- Job: keep overspray and wash water (IP54) out of a robot shoulder, between the housing and its side cover.
- Datum: x from the base axis, z from the floor. Both faces share an outline, a belt round four circles (x, z, radius): (146, 449, 92), (−8, 481, 42), (−24, 356, 26), (152, 366, 36).
- The housing's land is 12 mm wide and the cover's rim 6 mm, both measured in from the outline. Bosses widen them at the screws, and the land also at its two blind holes.
- Five M6 screws pass at (227, 449), (153, 530), (−32, 501), (−35, 345) and (156, 341), each 11 mm inside the outline.
- Two blind 8 mm holes in the housing's land, at (208, 501) and (−39, 483), must be covered.
- Screwed down, the faces stand 0.8 mm apart.
- Traces of grease; 0 to 45 °C. The cover comes off for service.
- 1,500 a year.

The joint is opened for service and sees grease, so a loose nitrile gasket suits it better than sealant. With a 0.8 mm gap, 1 mm sheet is squeezed by a fifth. At this volume a steel-rule die cuts it in one stroke.

The outside follows the common outline. The band is 17 mm wide, although the housing's land has only 12. The screws set that: a 6.6 mm hole centred 11 mm in ends 14.3 mm from the edge, so a 12 mm band would be cut open at each screw. At 17 mm there are 2.7 mm of rubber inside the hole and 7.7 mm outside it. Between the bosses the inner 5 mm hangs free.

Only the five screw holes are cut. The two blind holes in the land stay under rubber.

The model, in CadQuery:

```python
"""Side cover gasket, drawn flat: x is the brief's x, y is the brief's z, and the thickness runs along z."""

import math
import cadquery as cq

RUBBER = 1
CLEARANCE = {3: 3.4, 4: 4.5, 5: 5.5, 6: 6.6, 8: 9, 10: 11, 16: 18}


def polar(radius, angle, centre=(0, 0)):
    return centre[0] + radius * math.cos(math.radians(angle)), centre[1] + radius * math.sin(math.radians(angle))


def inset(outline, by):
    return [(u, v, r - by) for u, v, r in outline]


def on_rim(outline, by, picks):
    """Spots this far inside an outline, each given by the number of a circle and an angle on it."""
    return [polar(outline[k][2] - by, angle, outline[k]) for k, angle in picks]


SHOULDER_END = [(146, 449, 92), (-8, 481, 42), (-24, 356, 26), (152, 366, 36)]
SIDE_COVER_PICKS = [(0, 0), (0, 85), (1, 140), (2, 225), (3, 280)]
SIDE_COVER_SPOTS = on_rim(SHOULDER_END, 11, SIDE_COVER_PICKS)


def belt(outline):
    """The closed outline of a belt drawn anticlockwise round circles (u, v, radius)."""
    pairs = list(zip(outline, outline[1:] + outline[:1]))
    normals = []
    for a, b in pairs:
        heading = math.atan2(b[1] - a[1], b[0] - a[0])
        normals.append(math.degrees(heading - math.acos((a[2] - b[2]) / math.dist(a[:2], b[:2]))))
    path = cq.Workplane("XY").moveTo(*polar(outline[0][2], normals[-1], outline[0]))
    for k, (a, b) in enumerate(pairs):
        come, go = normals[k - 1], normals[k]
        turn = (go - come) % 360
        path = path.threePointArc(polar(a[2], come + turn / 2, a), polar(a[2], go, a))
        path = path.lineTo(*polar(b[2], go, b))
    return path.close()


outline = SHOULDER_END
window = inset(SHOULDER_END, 17)
spots = SIDE_COVER_SPOTS
thick = RUBBER

result = (
    belt(outline)
    .extrude(thick)
    .cut(belt(window).extrude(thick))
    .pushPoints(spots)
    .circle(CLEARANCE[6] / 2)
    .cutThruAll()
)
```
